The filter pack of an oil mist cartridge is a ring made of eight equal segments. Design one segment, 45° of the ring. At eight per cartridge we need 3,200 a year.

The ring stands upright between two perforated tubes: the inner one's outside is at radius 162 mm, the outer one's inside at 219 mm. Leave 0.5 mm of play at each. The end caps' floors are 308 mm apart, and each holds 10 mm of epoxy, of which 2 mm must stay under the segment's end. Both side edges have to join the next segments without a leak.

Air flows inward, 0.297 m³/s through the whole ring, and should cross the media as slowly as the space allows. The pressure across it may reach an estimated 1,800 Pa. Caught oil must run down and leave at the foot.

Slow air needs a large area in a narrow ring, so the media is folded to and fro. The strip is glass and polyester fabric, 0.5 mm thick, with a coat that sheds oil. It is cut to length, then folded into 25 pleats.

The pleats are 56 mm deep, which fills the 57 mm between the tubes less the play. Each flank is about 54 mm long, with 288 mm of its height free of epoxy. Eight strips give 8 x 50 x 0.054 x 0.288 = 6.2 m², so air crosses at 0.297 / 6.2 = 0.048 m/s.

At the inner folds the pleats are 5 mm apart. That leaves gaps of about 3 mm for air; many more pleats would close them. The folds stand upright, so oil runs down them. The strip is 304 mm high, and its ends stand 8 mm deep in the epoxy.

Each side edge ends in a 15 mm flap, bonded to the next strip's. The flaps point outward, so the higher pressure outside presses each joint together.

The model, in FreeCAD:

```python
"""Pleat strip. The strips are bonded flap to flap: 200 upright pleats, 56 deep, with 6.2 square metres between their folds and the potting."""

import math
import FreeCAD as App
import Part
from FreeCAD import Vector

CARTRIDGE_R, CARTRIDGE_BORE_R, CARTRIDGE_H = 223, 158, 310
CAP_T = 1
CAP_BEND = 2
POTTING_BED = 2
LINER_T = 1
LINER_H = CARTRIDGE_H - 2 * (CAP_T + POTTING_BED)
OUTER_LINER_R, INNER_LINER_R = CARTRIDGE_R - CAP_T - CAP_BEND, CARTRIDGE_BORE_R + CAP_T + CAP_BEND + LINER_T
MEDIA_H, MEDIA_T, PLEATS, FOLD_R, PLEAT_FLAP, PLEAT_PLAY = LINER_H, 0.5, 200, 0.5, 15, 0.5
PLEAT_STRIPS = 8  # without a pleater, the pack is bonded from strips that fit the cutting bed


def turned(vector, angle):
    """The vector turned about Z by an angle in degrees."""
    return App.Rotation(Vector(0, 0, 1), angle).multVec(vector)


def tangent_arc(start, tangent, end):
    """The arc from start to end that leaves start along the tangent."""
    chord = end - start
    along, toward = Vector(tangent).normalize(), Vector(chord).normalize()
    middle = start + (along + toward) * (chord.Length / 2 / (1 + along.dot(toward)))
    return Part.Arc(start, middle, end).toShape()


def pleat_flanks(shift=0):
    """The two ends of each straight stretch of a pleated strip, shifted from the middle of the media toward its dirty face."""
    arc, count, reach, middle = 360 / PLEAT_STRIPS, 2 * PLEATS // PLEAT_STRIPS, FOLD_R + MEDIA_T, FOLD_R + MEDIA_T / 2
    radii = (INNER_LINER_R + PLEAT_PLAY + reach, OUTER_LINER_R - LINER_T - PLEAT_PLAY - reach)
    first = math.degrees(math.asin(reach / radii[0]))
    folds = [turned(Vector(radii[k % 2], 0, 0), first + (arc - 2 * first) * k / count) for k in range(count + 1)]
    flap = folds[0].x + PLEAT_FLAP
    folds, flanks = [Vector(flap, -FOLD_R, 0), *folds, turned(Vector(flap, FOLD_R, 0), arc)], []
    for k, (start, end) in enumerate(zip(folds, folds[1:])):
        off = middle * (-1) ** k
        span = end - start
        dirty = turned(Vector(span).normalize(), -math.degrees(math.acos(2 * off / span.Length)))
        flanks.append((start + dirty * (shift + off), end + dirty * (shift - off)))
    return flanks


def face_edges(flanks):
    """The lines and fold arcs along one face of the media, from end to end."""
    edges = [Part.LineSegment(*flanks[0]).toShape()]
    for a, b in zip(flanks, flanks[1:]):
        edges += [tangent_arc(a[1], a[1] - a[0], b[0]), Part.LineSegment(*b).toShape()]
    return edges


def pleat_section():
    dirty, clean = (pleat_flanks(side * MEDIA_T / 2) for side in (1, -1))
    first_end = Part.LineSegment(clean[0][0], dirty[0][0]).toShape()
    last_end = Part.LineSegment(dirty[-1][1], clean[-1][1]).toShape()
    return Part.Face(Part.Wire([*face_edges(dirty), last_end, *reversed(face_edges(clean)), first_end]))


strip = pleat_section().extrude(Vector(0, 0, MEDIA_H))

result = strip
Part.show(result)
```
